A servo motor stands shaft down on the deck of a robot's arm and drives a belt beneath it. It needs a plate between motor and deck that can be shifted to tension the belt.

Motor: 60 mm square, 1.5 kg, pilot 50 mm across and 3 high, four M4 screws on a 70 mm circle that come down through its 6 mm flange and are 10 long. Deck: an aluminium casting with a recess of 64 x 106 mm, its corners rounded at 5.5 mm; the short side lies along the belt. Four M4 threads at ±20 mm along and ±46 mm across, counted from the motor's axis in mid position. An open belt well, about 82 mm wide, runs under the middle. The belt needs 2 mm of shift each way.

The belt pulls 101 N at peak, 7 mm below the recess's floor. Indoors, dry; 600 a year.

The motor's screws leave just 4 mm of thread below its flange, so I make the plate 4 mm thick, of S235. Steel holds an M4 at that depth, where aluminium would want more. It also bridges the 82 mm well without trouble under 1.5 kg and a pull of 101 N.

The outline is 60 x 104 mm: as wide as the motor, with 2 mm left each way in the recess. Its corners are rounded at 6 mm, so that it can use all of that: at 4 mm they would meet the recess's 5.5 mm corners about 0.1 mm early, and 0.2 mm early if the plate sits to one side by its screws' play. Four slots, 4.5 mm wide with 4 mm between their end centres, give that travel. A 50.2 mm hole centres the motor's pilot, which is 3 mm high and so doesn't stand out below.

Every feature goes straight through a flat sheet, so laser cutting makes the outline, hole and slots in one go. Tapping and zinc plating follow.

The model, in CadQuery:

```python
"""J3 motor plate."""

import cadquery as cq

DECK_Y = 46
SERVO_FRAME = 60
SERVO_PILOT = 50
SERVO_PCD = 70
SERVO_SCREW = 4
PLATE_T = 4
PLATE_W = 104
SLOT_TRAVEL = 4
CLEAR = {3: 3.4, 4: 4.5, 5: 5.5, 6: 6.6}
J3_SLOTS = (-20, 20)

result = (
    cq.Workplane("XY")
    .box(SERVO_FRAME, PLATE_W, PLATE_T, centered=(True, True, False))
    .edges("|Z")
    .fillet(6)  # clears the recess's 5.5 corners over the whole travel
    .faces(">Z")
    .workplane(origin=(0, 0, 0))
    .hole(SERVO_PILOT + 0.2)
    # tension slots
    .pushPoints([(x, side * DECK_Y) for x in J3_SLOTS for side in (-1, 1)])
    .slot2D(SLOT_TRAVEL + CLEAR[4], CLEAR[4])
    .cutThruAll()
    # motor screws
    .polarArray(SERVO_PCD / 2, 45, 360, 4)
    .hole(SERVO_SCREW)
)
```
